Three drawers sit side by side in a dresser's front frame. We need the upright between neighbours, two per dresser and 80 a year.

The rail below and the rail above are 22 mm thick, with facing edges 162 mm apart. Both have a mortise centred on this part, 8 mm thick, 30.4 long with round corners, starting 7 mm behind the face. The upper one is 26 mm deep. In the lower one another tenon comes up from beneath and stops 13 mm below the rail's top edge, so stay above it.

The drawer fronts either side are 37 mm apart when centred, and should show even gaps of about 1.5 mm. In the worst case the whole 600 N counter load stands over one upright. It is in full view.

The gaps fix the width: 37 less two gaps of 1.5 leaves 34. I make it of pine, 22 thick to lie flush with the rails, and 162 long between shoulders.

The two tenons differ. The upper one is 25 long, leaving 1 mm for glue at the bottom of its mortise. The lower one can only be a stub of 11, which stops 2 mm short of the tenon coming up from beneath. That is enough, because the load pushes down and the stub only has to locate the foot.

Both tenons are 24 wide and 7.8 thick, with 5 mm shoulders at the sides that hide the mortises' ends. The load rests on the shoulders, about 510 mm² of them outside the mortise, so 600 N gives 1.2 MPa across the rail's grain, which pine bears. The tenons are routed from both faces.

The part in FreeCAD (millimetres):

```python
"""Divider."""

import FreeCAD as App
import Part
from FreeCAD import Vector

T = 22  # thickness, the same as the rails'
FIT = 0.2
TENON_T = 8
TENON_L = 25
STUB_L = 11
SHOULDER = 5
COUNTER_Z = 900
COUNTER_T = 30
CASE_H = COUNTER_Z - COUNTER_T
RAIL_H = 36
DIVIDER_W = 34
MID_Z = 636
TOP_Z = CASE_H - RAIL_H
DRAWER_Z = MID_Z + RAIL_H
DIVIDER_H = TOP_Z - DRAWER_Z


tenon_w = DIVIDER_W - 2 * SHOULDER
tenon_t = TENON_T - FIT

body = Part.makeBox(DIVIDER_W, T, DIVIDER_H, Vector(-DIVIDER_W / 2, 0, 0))
tenons = Part.makeBox(
    tenon_w,
    tenon_t,
    STUB_L + DIVIDER_H + TENON_L,
    Vector(-tenon_w / 2, (T - tenon_t) / 2, -STUB_L),
)
divider = body.fuse(tenons).removeSplitter()

result = divider
Part.show(result)
```
